The front of an instrument cabinet is set back between two posts. This panel closes it, up to the sloping header under the desk's edge. Depths count from the posts' front face, heights from the floor.

- Sheet cheeks close the recess left and right; their inner faces are 670 mm apart.
- The frame's lower rail stands behind, its front face 34.5 mm back, from 108 to 148 mm high.
- The header's lower inner edge lies 49.6 mm ahead, 658.6 mm high. No gap may stay open there.
- The cabinet's skirt ends at 88 mm all round.
- Mains units are mounted behind the panel; hands and splashes must not reach them from the front.
- Knees and shoes knock against it, and hands touch its edges before it is fitted.
- 120 a year, in the cabinet's colour.

Two surfaces are needed: an upright face in the recess, and a ceiling that runs forward to the header. I make both from one 1.5 mm sheet with a single bend. Two sheets would need a 670 mm weld in the inside corner, to be dressed before painting.

The upright part lies flat on the frame's lower rail, which backs it where shoes strike. Its front face is therefore 33 mm behind the posts. It runs down to 88 mm, level with the skirt, and hides the rail. The ledge is 84.1 mm deep (49.6 + 34.5) and meets the header's lower edge. It also stiffens the panel's top. The width is 670 mm, cheek to cheek.

DC01 bends and welds easily. The panel is too large to tumble, so its cut edges are brushed by hand to a 0.25 mm break before bending. It is welded in and powder-coated with the cabinet.

The part in build123d (millimetres):

```python
"""Recess panel. z counts from the floor; y runs toward the rear, and the posts' front face lies at y = -292."""

from math import cos, radians, sin
from build123d import *

UP = (0, 0, 1)
LEFT = (-1, 0, 0)
RIGHT = (1, 0, 0)
BACK = (0, 1, 0)


def both(half, middle=0):
    return (middle - half, middle + half)


SHEET = 1.5
SHEET_BREAK = 0.25  # panels that are too large to tumble have their cut edges brushed on both faces before folding and coating
SKIRT_Z = 88
POST_Y, RECESS_X, RECESS_Y = -292, 335, -259
KNEE_Z = 615
FLARE = 50
HEADER_FROM = 66
SLOPE = Plane((0, POST_Y, KNEE_Z), x_dir=LEFT, z_dir=(0, cos(radians(FLARE)), sin(radians(FLARE))))


def across(axis, at):
    """The sketch plane square to an axis. Its coordinates are (y, z), (x, z) or (x, y)."""
    return {"x": Plane.YZ.offset(at), "y": Plane.XZ.offset(-at), "z": Plane.XY.offset(at)}[axis]


def push(sketch, axis, span, mode=Mode.ADD):
    """Extrudes a flat sketch along an axis, between two coordinates."""
    extrude(across(axis, min(span)) * sketch, abs(span[1] - span[0]), dir={"x": RIGHT, "y": BACK, "z": UP}[axis], mode=mode)


def outline(points):
    """A sketch through corners (u, v) or (u, v, radius)."""
    with BuildSketch() as sketch:
        Polygon(*[point[:2] for point in points], align=None)
        for u, v, radius in [point for point in points if len(point) == 3]:
            fillet(sketch.vertices().sort_by_distance((u, v, 0))[0], radius)
    return sketch.sketch


def prism(axis, points, span, mode=Mode.ADD):
    push(outline(points), axis, span, mode)


def corner(before, here, after):
    """The mitre that shifts a corner one unit to the left of its path, and whether the path turns left there."""
    ways = [(Vector(b[:2]) - Vector(a[:2])).normalized() for a, b in ((before, here), (here, after)) if a and b]
    first, last = (Vector(-way.Y, way.X) for way in (ways[0], ways[-1]))
    return (first + last) / (1 + first.dot(last)), first.cross(last).Z > 0


def folded(axis, path, span, t=SHEET):
    """Bent sheet with one face on the path and its metal to the left. The inside radius is t, or a corner's third number."""
    near, far = [], []
    for before, here, after in zip([None] + path[:-1], path, path[1:] + [None]):
        mitre, left = corner(before, here, after)
        inside = [here[2] if len(here) == 3 else t] if before and after else []
        near.append((*here[:2], *(r + t * left for r in inside)))
        far.append((here[0] + mitre.X * t, here[1] + mitre.Y * t, *(r + t * (not left) for r in inside)))
    prism(axis, near + far[::-1], span)


def cut_edges(part, t=SHEET):
    """The edges along both faces of a sheet piece, but for round holes, which clinch nuts want sharp."""
    rims = [face for face in part.faces() if face.area < t * sum(edge.length for edge in face.edges()) / 2]
    edges = [edge for rim in rims for edge in rim.edges()]
    return [edge for edge in edges if edges.count(edge) == 1 and not edge.is_closed]


def on_slope(along, behind=0):
    """(y, z) of a point up the flare of the posts, and behind its outer face."""
    point = SLOPE.from_local_coords((0, along, behind))
    return (point.Y, point.Z)


deburred = True

y, z = on_slope(HEADER_FROM, SHEET)
with BuildPart() as panel:
    folded("x", [(y, z - SHEET), (RECESS_Y, z - SHEET), (RECESS_Y, SKIRT_Z)], both(RECESS_X))
    if deburred:
        chamfer(cut_edges(panel.part), SHEET_BREAK)

result = panel.part
```
